Design the driven gear of the first stage in a robot's turning joint. Its pinion has 22 teeth of module 2, a face 20 wide, and runs 110 mm from the wheel's axis; the stage must reduce 4:1. The wheel sits on a hollow reducer input: a 104 mm face with a spigot 69.96 across and 4 high, and six M6 threads on an 88 mm circle. A 60 mm cable tube passes through the middle. The gear room is 190 across and ends 24 mm above the input's face; the pinion's teeth start level with that face. Torque at the wheel peaks at 65 N m, at up to 147 rpm and in both directions, in grease. The yearly need is 400.

A 4:1 stage on 22 teeth means 88, and module 2 then gives the 110 mm centre distance. The tips reach 180 mm, leaving 5 mm all round in the room.

The peak tooth force is 65 / 0.088 = 740 N. On an 18 mm face the root stress is about 740 / (18×2×0.44) = 47 MPa, so bending is no concern; the flanks need wear resistance. Hence 16MnCr5, hobbed, case-hardened and ground. The face is 2 mm narrower than the pinion's. Both start level at the reducer's side, so the spare covers a pinion that sits up to 2 mm too near the reducer; one that sits 0.5 mm too far from it costs 3% of the contact, which the low stress allows.

The wheel is a plain disc with no hub. Its 70 mm bore centres on the spigot and clears the cable tube. Six M6 screws sit in counterbores 9 deep, so their heads stay below the face; their friction holds several times the peak torque.

Three 8 mm holes on a 132 mm circle take the screws that hold the blank during machining.

The model, in build123d:

```python
"""J1 wheel."""

import math
from dataclasses import dataclass
from types import SimpleNamespace as Sizes
from build123d import *

LEAD_IN = 0.5
SEAL_LEAD = Sizes(angle=20, long=3)  # ISO 3601-2 and DIN 3760: the slope over which an O-ring or a lip goes on; its length in a reducer's seat
PITCH = {3: 0.5, 4: 0.7, 5: 0.8, 6: 1, 8: 1.25, 10: 1.5, 12: 1.75, 16: 2, 20: 2.5}
CLEAR = {3: 3.4, 4: 4.5, 5: 5.5, 6: 6.6, 8: 9, 10: 11, 12: 13.5, 16: 17.5, 20: 22}
CAP_HEAD = {3: (5.5, 2.5), 4: (7, 3), 5: (8.5, 4), 6: (10, 5), 8: (13, 6), 10: (16, 8), 12: (18, 10), 16: (24, 14), 20: (30, 17)}  # ISO 4762: head, key
KEYS = {12: (4, 1.8), 19: (6, 2.8), 22: (6, 2.8)}  # DIN 6885: width, depth in the hub
WAY = {"+X": (1, 0, 0), "-X": (-1, 0, 0), "+Y": (0, 1, 0), "-Y": (0, -1, 0), "+Z": (0, 0, 1), "-Z": (0, 0, -1)}
CENTRE = [(0, 0)]
FIXTURE_HOLE = 8  # for the screws that hold large work on the mill


@dataclass(frozen=True)
class Cut:
    """A machined feature, sunk into the face that looks along "up" at "level". Spots are the two other coordinates.
    Kinds: face, field (size is width and height); spot, pocket, seat, flat, drill, ream, tap, tap through (size is the diameter).
    A sealed seat has the long lead-in of an O-ring; a slanted feature is given in a frame of its own."""

    name: str
    kind: str
    up: str
    level: float
    spots: list
    size: object
    depth: float
    sealed: bool = False
    frame: Location = None

    @property
    def floor(self):
        return self.level - sign(self.up) * self.depth

    @property
    def places(self):
        return [(self.frame or Location()) * facing(self.up, self.level, spot) for spot in self.spots]


def sign(up):
    return 1 if up[0] == "+" else -1


def point(up, level, spot):
    xyz = list(spot)
    xyz.insert("XYZ".index(up[-1]), level)
    return tuple(xyz)


def facing(up, level, spot=(0, 0), spin=0):
    """The place of a part that stands on a face, its z along up."""
    return Plane(point(up, level, spot), x_dir=WAY["+Y" if up[1] == "X" else "+X"], z_dir=WAY[up]).location * Rot(0, 0, spin)


def polar(r, angle):
    return r * math.cos(math.radians(angle)), r * math.sin(math.radians(angle))


def circle_of(pcd, count, start=0):
    return [polar(pcd / 2, start + 360 * k / count) for k in range(count)]


def fixture_holes(up, level, spots, depth):
    return Cut("fixture holes", "drill", up, level, spots, FIXTURE_HOLE, depth)


THREE_GROUPS = [g + a for g in (30, 150, 270) for a in (-20, 0, 20)]  # between the cranks of a cycloidal reducer
R1 = Sizes(od=250, flange=20, bolts=circle_of(232, 12, 15), screw=10, thread=18, body=208, depth=35, out_z=40, out_d=180, out_pcd=140, angles=THREE_GROUPS, out_screw=12, bore=62, hub=(104, 9), spigot=70, in_pcd=88, in_screw=6, core=74)
BACKLASH = 0.1
J1_WHEEL = Sizes(module=2, teeth=88, face=18, bore=R1.spigot, hub=None)


def input_threads(r):
    return Cut("wheel screws", "tap through", "-Z", -r.depth - r.hub[1], circle_of(r.in_pcd, 6), r.in_screw, r.hub[1] - 1)


def wheel_cuts(g, r):
    spots = input_threads(r).spots
    return [fixture_holes("+Z", g.face, circle_of(round(0.75 * g.module * g.teeth), 3, 30), g.face),
            Cut("screw holes", "drill", "+Z", g.face, spots, CLEAR[r.in_screw], g.face), Cut("counterbores", "flat", "+Z", g.face, spots, CAP_HEAD[r.in_screw][0] + 1, g.face / 2)]


def level_plane(axis, level):
    """A plane across an axis, whose sketch coordinates are the two other axes."""
    return {"X": Plane.YZ.offset(level), "Y": Plane.XZ.offset(-level), "Z": Plane.XY.offset(level)}[axis[-1]]


def rod(axis, spots, d, a, b, mode=Mode.ADD):
    with Locations(*[facing("+" + axis[-1], (a + b) / 2, s) for s in spots]):
        Cylinder(d / 2, abs(b - a), mode=mode)


def slab(x, y, z, mode=Mode.ADD):
    with Locations((sum(x) / 2, sum(y) / 2, sum(z) / 2)):
        Box(abs(x[1] - x[0]), abs(y[1] - y[0]), abs(z[1] - z[0]), mode=mode)


def oblong(axis, level, size, spots=CENTRE, r=0):
    with BuildSketch(level_plane(axis, level)) as outline:
        with Locations(*spots):
            RectangleRounded(*size, r) if r else Rectangle(*size)
    return outline.sketch


def figure(plane, points):
    with BuildSketch(plane) as outline:
        with BuildLine():
            Polyline(*points, close=True)
        make_face()
    return outline.sketch


def core_depth(cut):
    """How deep the drill goes for a blind thread or a reamed hole."""
    return cut.depth + (2.5 * PITCH[cut.size] if cut.kind == "tap" else 1.5)


def core_size(cut):
    return round(20 * (cut.size - (0.2 if cut.kind == "ream" else PITCH[cut.size]))) / 20


FIELD_CORNER, SEAL_SLOPE = 11, math.tan(math.radians(SEAL_LEAD.angle))


def sink(*cuts):
    for cut in cuts:
        if cut.kind in ("face", "field"):
            extrude(oblong(cut.up, cut.floor, cut.size, cut.spots, FIELD_CORNER * (cut.kind == "field")), amount=cut.depth + 0.5, dir=WAY[cut.up], mode=Mode.SUBTRACT)
            continue
        rod(cut.up, cut.spots, cut.size, cut.level + sign(cut.up) * 0.5 * (cut.kind in ("spot", "flat")), cut.floor, Mode.SUBTRACT)
        if cut.kind in ("tap", "ream"):
            rod(cut.up, cut.spots, core_size(cut), cut.floor, cut.level - sign(cut.up) * core_depth(cut), Mode.SUBTRACT)
        if cut.kind == "seat":
            wide, long = (SEAL_LEAD.long * SEAL_SLOPE, SEAL_LEAD.long) if cut.sealed else (LEAD_IN, LEAD_IN)
            with Locations(*[facing(cut.up, cut.level - sign(cut.up) * long / 2, s) for s in cut.spots]):
                Cone(cut.size / 2, cut.size / 2 + wide, long, mode=Mode.SUBTRACT)


def stepped(steps, inward=False, nose=0):
    """(r, z) along a row of (diameter, length), with a lead-in at each end, or a seal's nose at the far one."""
    points, z, edge = [], 0, LEAD_IN * (1 if inward else -1)
    for d, length in steps:
        points += [(d / 2, z), (d / 2, z + length)]
        z += length
    first, last = points[0][0], points[-1][0]
    return [(first + edge, 0), (first, LEAD_IN), *points[1:-1], (last, z - (nose / SEAL_SLOPE or LEAD_IN)), (last + (-nose or edge), z)]


def length_of(steps):
    return sum(length for _, length in steps)


def turned(outside, inside=None, nose=0):
    """A round piece along z; inside is a row of steps, or one bore."""
    if isinstance(inside, (int, float)):
        inside = [(inside, length_of(outside))]
    back = stepped(inside, True) if inside else [(0, 0), (0, length_of(outside))]
    revolve(figure(Plane.XZ, stepped(outside, nose=nose) + back[::-1]), Axis.Z)


def tooth_outline(g):
    """Involute teeth of 20 degrees, the first one on +x."""
    pitch_r, pressure = g.module * g.teeth / 2, math.radians(20)
    base_r, root_r, tip_r = pitch_r * math.cos(pressure), pitch_r - 1.25 * g.module, pitch_r + g.module
    involute = lambda a: math.tan(a) - a
    half = lambda r: math.degrees((math.pi * g.module / 2 - BACKLASH) / (2 * pitch_r) + involute(pressure) - involute(math.acos(min(base_r / r, 1))))
    start = max(base_r, root_r)
    radii = (start, (start + tip_r) / 2, tip_r)
    step = 360 / g.teeth
    with BuildLine() as tooth:
        for way in (-1, 1):
            ThreePointArc(*[polar(r, way * half(r)) for r in radii])
            if start > root_r:
                Line(polar(root_r, way * half(start)), polar(start, way * half(start)))
        ThreePointArc(*[polar(tip_r, way * half(tip_r)) for way in (-1, 0, 1)])
        Line(polar(root_r, half(start)), polar(root_r, step - half(start)))
    return Face(Wire.combine([edge.rotate(Axis.Z, k * step) for k in range(g.teeth) for edge in tooth.edges()])[0])


def gear_steps(g):
    hub = [g.journal, (g.hub[0], g.hub[1] - g.journal[1])] if hasattr(g, "journal") else [g.hub] * bool(g.hub)
    return hub + [(g.module * (g.teeth + 2), g.face)]


def keyway(bore, z):
    wide, deep = KEYS[bore]
    slab((0, bore / 2 + deep), (-wide / 2, wide / 2), z, Mode.SUBTRACT)


def gear(g, inside=None):
    """The turned blank with its teeth; a hub has a keyway."""
    steps = gear_steps(g)
    with BuildPart() as wheel:
        extrude(tooth_outline(g), amount=length_of(steps), dir=WAY["+Z"])
        with BuildPart(mode=Mode.INTERSECT):
            turned([*steps[:-1], (steps[-1][0] + 0.02, g.face)], inside or g.bore)
        if g.hub:
            keyway(g.bore, (0, length_of(steps)))
    return wheel.part


with BuildPart() as wheel:
    add(gear(J1_WHEEL))
    sink(*wheel_cuts(J1_WHEEL, R1))

result = wheel.part
```
